Each leg of our 24.5 kg walking robot ends in two pivots, 60 mm apart, between two foot rails whose inner faces are 34 mm apart. A 9.95 mm steel pin crosses each gap. On the rear pin hangs the leg post, a 30 mm square tube with a 14 mm hole through both 2 mm walls. On the front pin hangs a 4 mm link plate, also with a 14 mm hole. Post and plate both begin 2 mm from the inner rail.

Design one bearing that serves both pivots. It swings ±12° at walking pace, indoors, and nobody will oil it often. In the worst case the robot's 240 N stands on one heel wheel, 175 mm behind the rear pin and 45 mm outboard of the gap's middle. We need four a year.

With the weight 175 mm behind the rear pin and the front pin 60 mm ahead of it, the rear pin carries 240 × 235 / 60 = 940 N. A plain bush is enough for a slow ±12° swing. I turn it from phosphor bronze, which wears slowly but needs grease: the pin is greased at assembly and once a year after that. The bush has no grease hole, so a foot rail must come off for it. Pressing the bush in closes its bore by a hundredth or two, so I ream it to 10 mm afterwards, for 0.05 mm of play.

It is 33.6 mm long, so it nearly fills the 34 mm gap and keeps post or plate in place sideways. The mean pressure is 940 / (10 × 33.6) = 2.8 MPa. If the rear pin alone takes the wheel's 45 mm offset, the load sits 240 × 45 / 940 = 11.5 mm off the bush's middle. A pin with play then bears on only 3 × (16.8 - 11.5) = 15.9 mm, and the pressure at that end peaks at 2 × 940 / (10 × 15.9) = 11.8 MPa. Greased phosphor bronze takes 25 MPa at so slow a swing. In the thin link plate this length also keeps the link from tilting.

The shank is 14.03 mm, a light press in the 14 mm holes. An 18 mm collar, 1.8 mm thick, stops it at the right depth. Post and plate start at the same distance from the rail, so one bush fits both.

The part in CadQuery (millimetres):

```python
"""Ankle bush."""

import cadquery as cq

LEAD = 0.5  # lead-in chamfers
END_PLAY = 0.2
POST = 30
PIN_D = 10
BUSH_D = 14
BUSH_COLLAR = 18
FORK_GAP = 34


def pivot_bush(gap, collar):
    """It fills gap, and is pressed into its link as far as z = 0."""
    r, end = BUSH_D / 2 + 0.015, gap - END_PLAY - collar
    return (
        cq.Workplane("XY")
        .circle(BUSH_COLLAR / 2)
        .extrude(END_PLAY - collar)
        .union(cq.Workplane("XY").circle(r).extrude(end))
        .faces(">Z")
        .workplane()
        .hole(PIN_D)
        .faces("<Z")
        .edges()
        .chamfer(0.3)
        .faces(">Z")
        .edges(cq.selectors.RadiusNthSelector(0))
        .chamfer(0.3)
        .faces(">Z")
        .edges(cq.selectors.RadiusNthSelector(1))
        .chamfer(LEAD)
    )


result = pivot_bush(FORK_GAP, (FORK_GAP - POST) / 2)
```
